- The push key that starts voice recording on a toy robot's chest, worked by children from three.
- Datum: the inner face of the chest panel, which is 1.8 mm thick; x and z from the key's centre.
- Panel opening: a trapezium with corners at (±9.2, −4) and (±4, 4.6), widened by 0.2 mm all round, corner radius 2.6 mm.
- Behind the panel, a rubber dome with a flat top 4.6 mm across stands at the centre, its top 1 mm behind the datum. It pushes the key back out and closes the contact after 0.8 mm.
- The rims of other keys lie near: one below z = −5.3, and two of 11.5 mm diameter centred on (±7.7, 10.4).
- The key must stay proud of the panel when fully pressed, and must not come out at the front.
- 60,000 a year, used indoors.

The key has to slide 0.8 mm, stay captive and still stand out when pressed. I mould it in black ABS as a hollow cap.

- **Height:** the cap stands 1.8 mm proud, so 1 mm is left at full travel.
- **Fit:** its outline is 0.2 mm smaller than the opening all round and narrows by 1° toward the front, which also frees it from the mould.
- **Retention:** a flange 1 mm thick stands out 0.6 mm behind the panel. It overlaps the opening's edge by 0.4 mm and leaves 0.7 mm to the rim below.
- **Contact with the dome:** a central stem, 2.6 mm across, ends level with the flange's back, just where the dome's top lies. The push therefore goes in at the middle.
- **Walls:** 1.2 mm at the sides and 1.4 mm on top, so most of the face has no solid block behind it to make it sink. The stem is the exception: at 2.6 mm it is nearly twice as thick as the top, and will leave a shallow sink mark in the middle of the face. The key works all the same. If the mark must not show, the stem needs a blind hole from behind, 1.4 mm across and 3.2 mm deep, which leaves it a wall of 0.6 mm.
- **Touch:** the front edge is rounded to 1.3 mm.

The model, in build123d:

```python
"""Record key."""

import math
from build123d import *

WALL = 1.8
DRAFT = 1
KEY_PROUD = 1.8
MIC_KEY = ((-9.2, -4), (9.2, -4), (4, 4.6), (-4, 4.6))
CUT = Mode.SUBTRACT


def spot(axis, at, level):
    """The point at that level on the axis; at gives the other two coordinates, in the order x, y, z."""
    at = list(at)
    at.insert("xyz".index(axis), level)
    return Vector(*at)


def lean(start, end, draft):
    return abs(end - start) * math.tan(math.radians(draft))


def post(axis, at, start, end, d, draft=0):
    base = Plane(spot(axis, at, start), z_dir=spot(axis, (0, 0), end - start))
    if not draft:
        return Solid.make_cylinder(d / 2, abs(end - start), base)
    return Solid.make_cone(d / 2, d / 2 - lean(start, end, draft), abs(end - start), base)


def grown(points, by):
    """A polygon with its sides moved outward."""
    turn = math.copysign(1, sum(a[0] * b[1] - a[1] * b[0] for a, b in zip(points, [*points[1:], points[0]])))
    corners = []
    for k, p in enumerate(points):
        a, b = [Vector(v[1] - u[1], u[0] - v[0]).normalized() * turn for u, v in ((points[k - 1], p), (p, points[(k + 1) % len(points)]))]
        shift = (a + b) * (by / (1 + a.dot(b)))
        corners.append((p[0] + shift.X, p[1] + shift.Y))
    return corners


def prism(axis, points, start, end, draft=0, r=0, grow=0, at=(0, 0)):
    """A polygon, with corners of radius r."""
    ends = (start, grow), (end, grow - lean(start, end, draft))
    near, far = [[spot(axis, (u + at[0], v + at[1]), level) for u, v in grown(points, by)] for level, by in ends]
    walls = [(near[k - 1], near[k], far[k], far[k - 1]) for k in range(len(points))]
    solid = Solid(Shell([Face(Wire.make_polygon(corners)) for corners in (near, far, *walls)]))
    return solid.fillet(r, solid.edges().group_by(Axis((0, 0, 0), spot(axis, (0, 0), 1)))[1]) if r else solid


def key_outline(points, at, start, end, grow, draft):
    return prism("y", points, start, end, draft, 2.4 + grow, grow, at)


def key_cap(body, flange, room):
    """From its seat behind the chest."""
    with BuildPart() as key:
        add(body)
        fillet(key.faces().sort_by(Axis.Y)[0].edges(), 1.3)
        add(flange)
        add(room.fillet(0.5, room.faces().sort_by(Axis.Y)[0].edges()), mode=CUT)
        add(post("y", (0, 0), 1, -KEY_PROUD - 1, 2.6, -DRAFT))
    return key.part


points = MIC_KEY

top = -WALL - KEY_PROUD

result = key_cap(key_outline(points, (0, 0), 0, top, 0, DRAFT), key_outline(points, (0, 0), 0, 1, 0.6, 0), key_outline(points, (0, 0), 1, top + 1.4, -1.2, DRAFT))
```
